- Takes the torque of the last planetary stage in a boat autopilot's drive to the output shaft.
- Peak torque: 4.9 N m, reversing with each correction.
- Three steel planets, 5 mm wide with 4.15 mm bores, turn on a radius of 9 mm, evenly spaced.
- The shaft's end is 10.94 mm across, with two flats 7.94 apart; the flats can be as long as this part needs.
- Between the planets' end faces and the housing's shoulder are 5.9 mm.
- The surrounding ring gear's teeth leave a bore of 27.6 mm.
- It is lowered on the shaft during assembly and must come off again.
- Grease, no water.
- 5,000 a year.

Each planet pushes with 4,900 / 9 / 3 = 181 N. I use hardened dowel pins, 4 m6 × 10, in seats reamed to 3.99 mm; the press fit alone holds them. A disc 5.3 mm thick takes a little over half of each pin and leaves 4.6 mm inside the planet. It also keeps 0.1 mm off the planets and 0.5 off the shoulder.

Two broached flats, 8 mm apart in an 11 mm bore, carry the torque and let the disc slide off. The force couple is about 970 N on each flat's loaded half, 3.8 × 5.3 mm, or some 48 MPa on average.

Between bore and pin seats the wall is down to 1.5 mm, and it must also hold the press fit. That asks for a tough steel: heat-treated 42CrMo4 bar, turned and parted off. The seats are reamed in one jig, so the three planets share the load. At 27 mm across, the disc clears the ring gear's teeth by 0.3 mm.

The part in build123d (millimetres):

```python
"""Output carrier."""

from build123d import *

MODULE = 0.5
SUN_TEETH, PLANET_TEETH, PLANETS = 15, 21, 3
ORBIT_R = MODULE * (SUN_TEETH + PLANET_TEETH) / 2
OUT_CARRIER_T = 5.3
OUT_CARRIER_D = 27
PIN_SEAT_D = 3.99
DRIVE_D = 11
DRIVE_FLATS = 8


def two_flats(d, across):
    """A round with two flats, which carries torque."""
    with BuildSketch() as flats:
        Circle(d / 2)
        Rectangle(across, 2 * d, mode=Mode.INTERSECT)
    return flats.sketch


with BuildPart() as carrier:
    with BuildSketch():
        Circle(OUT_CARRIER_D / 2)
        add(two_flats(DRIVE_D, DRIVE_FLATS), mode=Mode.SUBTRACT)
        with PolarLocations(ORBIT_R, PLANETS):
            Circle(PIN_SEAT_D / 2, mode=Mode.SUBTRACT)
    extrude(amount=OUT_CARRIER_T)

result = carrier.part
```
